In a flow control valve, a coil outside a sealed tube lifts this piece off a small orifice; a spring puts it back. Gas surrounds it.

- Datum: top of the plastic orifice, which has a 1.2 mm bore and a sealing rim 1.66 mm across.
- Tube: 10 mm bore, non-magnetic; the piece must slide freely in it, without grease.
- Fixed magnetic pole above: flat face at 20.5 mm. Lift is 0.5 mm at most.
- Spring: 4.2 mm outside, pressing on the pole's face. When shut it is 10 mm long and gives 2.3 N.
- Under the spring lies a shim 4 mm across and 0.5 mm thick, exchanged to set that force.
- Nitrogen at up to 10.3 bar pushes up through the orifice.
- The coil has only 3 W, so the magnetic path must be good.
- 1,000 a year.

The piece must carry the coil's flux and live in clean gas, which points to a ferritic stainless steel, 430. It is turned from bar and electropolished.

At 9.8 mm it leaves 0.1 mm all round in the tube: free to slide dry, yet a short gap for the flux to cross. Its length of 20 mm leaves the 0.5 mm of lift below the pole.

The spring and shim sit in a 4.4 mm hole, 10 mm deep from the top. That gives the spring its 10 mm when shut and keeps it upright, while the ring of steel round it faces the pole.

The lower end is plain and flat and closes on the orifice's rim. Over the whole 1.66 mm, gas at 10.3 bar lifts with 2.23 N, just less than the spring's 2.3 N, so the valve stays shut without current. Both outer edges are bevelled 0.3 mm.

CAD program (build123d, mm):

```python
"""Plunger."""

from build123d import *

ON_FLOOR = (Align.CENTER, Align.CENTER, Align.MIN)
EDGE = 0.3
PLAY = 0.2
CORE_BORE = 10
PLUNGER_H = 20
PLUNGER_HOLE = 4.4
PLUNGER_FLOOR = 10


def steps(*rows, start=0, mode=Mode.ADD):
    """Diameters along z, each given with the height at which it ends."""
    for d, end in rows:
        with Locations((0, 0, start)):
            Cylinder(d / 2, end - start, align=ON_FLOOR, mode=mode)
        start = end


def bores(*rows, start=0):
    steps(*rows, start=start, mode=Mode.SUBTRACT)


def circles(piece, *places):
    """The round edges at these diameters and heights."""
    return [e for e in piece.edges().filter_by(GeomType.CIRCLE) for d, z in places
            if abs(e.radius - d / 2) < 1e-4 and (e.arc_center - Vector(0, 0, z)).length < 1e-4]


with BuildPart() as p:
    steps((CORE_BORE - PLAY, PLUNGER_H))
    bores((PLUNGER_HOLE, PLUNGER_H), start=PLUNGER_FLOOR)
    chamfer(circles(p, (CORE_BORE - PLAY, 0), (CORE_BORE - PLAY, PLUNGER_H)), EDGE)

result = p.part
```
